Guard posts of aluminium profile have open slots that collect dust and wire ends. This piece closes the length of slot between a post's two door hinges, and must come out again when a nut has to go in.

Measured up from the lower hinge's top edge, the upper hinge begins at 390 mm. The slot is 8.2 mm wide between lips 3.5 mm thick, and it widens behind them; its floor is 12.5 mm below the post's face. An opened door folds back to 12 mm from that face. On the two rear posts, screws sit in this slot at 14 and 267 mm; each has a counterbore 14.5 mm wide, cut through both lips, and its head rises to 8.1 mm below the face. There is no load beyond a brushing hand. Four go on each of 60 machines, so 240 a year.

Nothing here justifies a screw, so the strip snaps in. I cut it from extruded PVC cover strip, which bends enough for its barbs to pass the lips and needs no further work.

The cut length is 388 mm. That leaves 1 mm at each hinge, so a saw cut that is slightly long still fits.

In section, a flat cap 10 mm wide and 0.8 mm thick lies on the post and hides both edges of the slot. Two legs, 0.9 mm thick and 8.1 mm apart over their outsides, go down between the lips with 0.05 mm of play on each side. Below the lips they widen to 9.2 mm, so each barb hooks 0.5 mm behind its lip. The barbs taper toward their tips, which lets a thumb press them in. Behind, they are square, so the strip stays put until one end is prised up.

The legs end 5.15 mm below the face, well short of the slot's floor and 2.95 mm clear of the screw heads in the rear posts.

On the rear posts the 10 mm cap alone leaves 2.25 mm of each 14.5 mm counterbore open on either side, enough for dust and wire ends to get in. So at each of these four places on a machine I have a self-adhesive vinyl disc, 25 mm across, pressed down over cap and post; that takes 240 discs a year. A disc reaches 5.25 mm beyond the counterbore all round, and the lower one still ends 1.5 mm short of the hinge. It is peeled off before the strip is prised up, and a new one goes on afterwards.

The model, in FreeCAD:

```python
"""Middle strip. It runs up along z; z = 0 is its lower end, 1 above the lower hinge's top edge.
On a rear post, vinyl discs 25 across go over it at z = 13 and 266, to close the screws' counterbores."""

import FreeCAD as App
import Part
from FreeCAD import Vector

BED = 650
POST = 40
SLOT = 8.2
GUARD_TOP = 1432
POST_L = GUARD_TOP - BED
SLOT_LIP = 3.5
GATE_LOW = BED + POST + 2
GATE_H = POST_L - 2 * POST - 4
HINGE_IN = 130
HINGE_H = 48
HINGE_Z = (GATE_LOW + HINGE_IN, GATE_LOW + GATE_H - HINGE_IN)


def slab(corners, start, end):
    """An outline through corners (u, v), extruded from start to end along z."""
    points = [Vector(u, v, start) for u, v in corners]
    face = Part.Face(Part.makePolygon(points + points[:1]))
    return face.extrude(Vector(0, 0, end - start))


def strip_section():
    """Cover strip for an 8 mm slot: a cap on the profile's face (x = 0) and two legs with barbs."""
    w, lip = SLOT / 2 - 0.05, SLOT_LIP + 0.05
    half = [(0.8, 5), (0, 5), (0, w), (-lip, w), (-lip, w + 0.55), (-lip - 0.4, w + 0.55), (-lip - 1.6, w - 0.3), (-lip - 1.6, w - 0.9), (-0.2, w - 0.9)]
    return half + [(u, -v) for u, v in half[::-1]]


STRIPS = {"Middle strip": HINGE_Z[1] - HINGE_Z[0] - HINGE_H - 2}
name = "Middle strip"

result = slab(strip_section(), 0, STRIPS[name])
Part.show(result)
```
